- A steered front wheel hangs on a leg that arches over its tyre. Two side plates form the leg; this part ties them together along their outer edge.
- The side plates' inner faces are 90 mm apart.
- Datum: the kingpin axis and the leg's top edge. The outer edge runs level along the top, turns down through a 170 mm radius, and then drops straight at 285 mm from the axis.
- A top plate covers the leg to 85 mm from the axis.
- The wheel hub's four screws go in from this side, the upper pair 440 mm below the top edge. On the opposite edge, toward the wheel, a hub plate joins the side plates from 405 mm down.
- Load: 5 kN fore and aft at the hub, when the wheel meets an obstacle.
- Mud and stones. 20 a year.

Two separate side plates would each bend alone under a fore-and-aft push. A plate between them makes them work as the flanges of one beam, and carries the shear: 5,000 N over 90 x 6 mm is 9 MPa. Mild steel is ample, and 6 mm gives a sound weld to the side plates.

I cut a plain strip 90 mm wide and form it to a 164 mm inner radius in small steps on the brake, so its outside lies flush with the 170 mm edge. The level end runs to 60 mm from the kingpin axis, 25 mm under the top plate. The straight end stops 370 mm below the top edge. That leaves the hub screws open to a key, and only 35 mm of height where neither this part nor the hub plate ties the side plates.

The model, in CadQuery:

```python
"""Leg back. The kingpin axis is at x = 0, y = 0, and the leg's top edge is at z = 6."""

import cadquery as cq

LEG_T = 15
LEG_WIDTH = 120
LEG_OUTER = -285
LEG_BEND = 170

half, flat = LEG_WIDTH / 2 - LEG_T, LEG_OUTER + LEG_BEND
bend_end = 6 - LEG_BEND

back = (
    cq.Workplane("XZ")
    .moveTo(-60, 6)
    .lineTo(flat, 6)
    .tangentArcPoint((LEG_OUTER, bend_end), relative=False)
    .lineTo(LEG_OUTER, bend_end - 200)
    .lineTo(LEG_OUTER + 6, bend_end - 200)
    .lineTo(LEG_OUTER + 6, bend_end)
    .tangentArcPoint((flat, 0), relative=False)
    .lineTo(-60, 0)
    .close()
    .extrude(half, both=True)
)

result = back
```
